Two gas struts hold up the sloping steel lid of a sandblast cabinet, and this part joins the moving end of one strut to the lid's underside, on the left or the right. The strut ends on a 10 mm ball with an M6 stud, whose seat is 11 mm from the ball's centre toward the cabinet's middle; that centre lies 22.5 mm below the lid's 1.5 mm sheet and 567 mm from the middle, and the side wall's flange, which the part must pass as the lid shuts, begins at 580 mm. The strut pushes with 75 N, nearly along the lid, while the lid swings through 90° in gritty air. Production is 6,000 pieces a year.

The strut pushes along the lid but 22.5 mm below it, so it tries to tip the lug: 75 N × 22.5 mm = 1.7 N·m. I give the lug a foot 90 mm long, which brings the force at its ends down to about 19 N. That suits spot welds in thin sheet.

The lug is an angle of 2 mm DC01, laser-cut and folded once. The upright face narrows from the foot to a blunt ear, which ends 12 mm beyond the centre of a 6.6 mm hole for the stud and has its two corners rounded to 12 mm radius.

The foot is turned to the same side as the ball. The strut's line then runs within 2 mm of the foot's middle, so it hardly twists the welds. The foot ends 576 mm from the cabinet's middle, 4 mm clear of the wall's flange.

Because the lug is symmetrical about the stud, one part serves both sides. It is powder coated with the lid after welding.

The part in CadQuery (millimetres):

```python
"""Strut lug. An angle, spot-welded under the lid.
The origin is the middle of the ball stud's seat; +Y points to the lid and +Z to the ball."""

import math
import cadquery as cq

SHEET = 1.5
M6_HOLE = 6.6
STRUT_ENDS = ((74, 46), (295, 24))
STRUT_EAR = 12
STRUT_LUG = (90, 20)
STRUT_LUG_SHEET = 2  # inside bend radii are one thickness throughout

(length, foot), top = STRUT_LUG, STRUT_ENDS[1][1] - SHEET - STRUT_LUG_SHEET
bend = top - STRUT_LUG_SHEET  # where the flat plate ends and the bend begins
outer = 2 * STRUT_LUG_SHEET  # outside bend radius
diagonal = math.sqrt(0.5)

plate = (
    cq.Workplane("XY")
    .polyline([
        (STRUT_EAR, -STRUT_EAR),
        (length / 2, top - STRUT_EAR),
        (length / 2, bend),
        (-length / 2, bend),
        (-length / 2, top - STRUT_EAR),
        (-STRUT_EAR, -STRUT_EAR),
    ])
    .close()
    .extrude(-STRUT_LUG_SHEET)
    .edges("|Z").edges("<Y").fillet(STRUT_EAR)
    .faces(">Z").workplane(origin=(0, 0, 0)).hole(M6_HOLE)
)

# The bend and the foot, drawn in section
flange = (
    cq.Workplane("YZ")
    .moveTo(bend, -STRUT_LUG_SHEET)
    .lineTo(bend, 0)
    .threePointArc(
        (bend + STRUT_LUG_SHEET * diagonal, STRUT_LUG_SHEET * (1 - diagonal)),
        (top, STRUT_LUG_SHEET),
    )
    .lineTo(top, foot)
    .lineTo(top + STRUT_LUG_SHEET, foot)
    .lineTo(top + STRUT_LUG_SHEET, STRUT_LUG_SHEET)
    .threePointArc(
        (bend + outer * diagonal, STRUT_LUG_SHEET - outer * diagonal),
        (bend, -STRUT_LUG_SHEET),
    )
    .close()
    .extrude(length / 2, both=True)
)

result = plate.union(flange)
```
